This is the tread of a floor robot's drive wheel. It goes on an ABS rim 18 mm wide, which tapers from 58.0 mm diameter on one face to 57.6 on the other. The axle runs 35 mm above the floor. Above it is a closed arch of 37 mm radius, and the walls beside the wheel are 21 mm apart at axle height, centred on it, and up to 0.4 mm closer above.

The wheel carries up to 21 N and drives with up to 0.8 N m. It must grip smooth wet floors, carpet and the edges of door strips up to 8 mm high, and must never slip on its rim. Each robot has two, so plan for 100,000 a year.

Grip calls for a soft material, and the rim must not turn inside it. I mould TPE directly over the ABS rim. At full torque the bond sees 0.8 / 0.029 = 28 N over 3,280 mm², less than 0.01 MPa.

The axle height sets the diameter at 70 mm, which leaves 2 mm under the arch. The tread is as wide as the rim, 18 mm, with at least 1 mm free at each side.

Two rows of 20 grooves, about 1.6 mm deep, give edges that catch on strips and carpet. The rows are staggered by half a pitch, so one row has a block where the other has a gap. At least 4 mm of TPE remains under the grooves.

The mould parts between the rows. From there to each side the tread narrows and the grooves widen, both at 2°, so both halves draw straight off.

CAD program (FreeCAD, mm):

```python
"""Tyre. The axle is the z axis; z = 0 is the wall 1.5 mm beside the rim's 58.0 mm face, and the wheel lies below it."""

import math

import FreeCAD as App
import Part
from FreeCAD import Vector

DRAFT = 0.6
WHEEL_X, WHEEL_D, WHEEL_W, RIM_D = 115, 70, 18, 58
TREAD_BLOCKS = 20
ARM_X = 125.5


def boss(d, start, end, draft=DRAFT):
    """Extrudes a disc from one level to another; the draft narrows it on the way."""
    height = abs(end - start)
    narrowing = height * math.tan(math.radians(draft))
    return Part.makeCone(d / 2, d / 2 - narrowing, height, Vector(0, 0, start), Vector(0, 0, end - start))


def pocket(w, h, x, start, end, draft=DRAFT):
    """A w by h block centred at x, from one level to another; the draft narrows it on the way."""
    depth = abs(end - start)
    t = depth * math.tan(math.radians(draft))
    x0, x1 = x - w / 2, x + w / 2
    # the wedge narrows along y, which is then turned onto the z axis
    wedge = Part.makeWedge(x0, 0, -h / 2, -h / 2 + t, x0 + t, x1, depth, h / 2, h / 2 - t, x1 - t)
    wedge.rotate(Vector(0, 0, 0), Vector(1, 0, 0), 90 if end > start else -90)
    wedge.translate(Vector(0, 0, start))
    return wedge


WHEEL_Z = (WHEEL_X - WHEEL_W / 2 - ARM_X, WHEEL_X + WHEEL_W / 2 - ARM_X)


def rim_blank():
    return boss(RIM_D, WHEEL_Z[1], WHEEL_Z[0])


middle, pitch = sum(WHEEL_Z) / 2, 360 / TREAD_BLOCKS
lower, upper = [boss(WHEEL_D, middle, end, 2) for end in WHEEL_Z]
part = lower.fuse(upper).removeSplitter()

grooves = []
for k, end in enumerate(WHEEL_Z):  # two staggered rows of grooves
    groove = pocket(4, 3.6, WHEEL_D / 2 + 0.1, end, middle + (0.6 if k else -0.6), 2)
    for n in range(TREAD_BLOCKS):
        grooves.append(groove.rotated(Vector(0, 0, 0), Vector(0, 0, 1), (n + k / 2 + 0.25) * pitch))
part = part.cut(grooves)

result = part.cut(rim_blank()).removeSplitter()
Part.show(result)
```
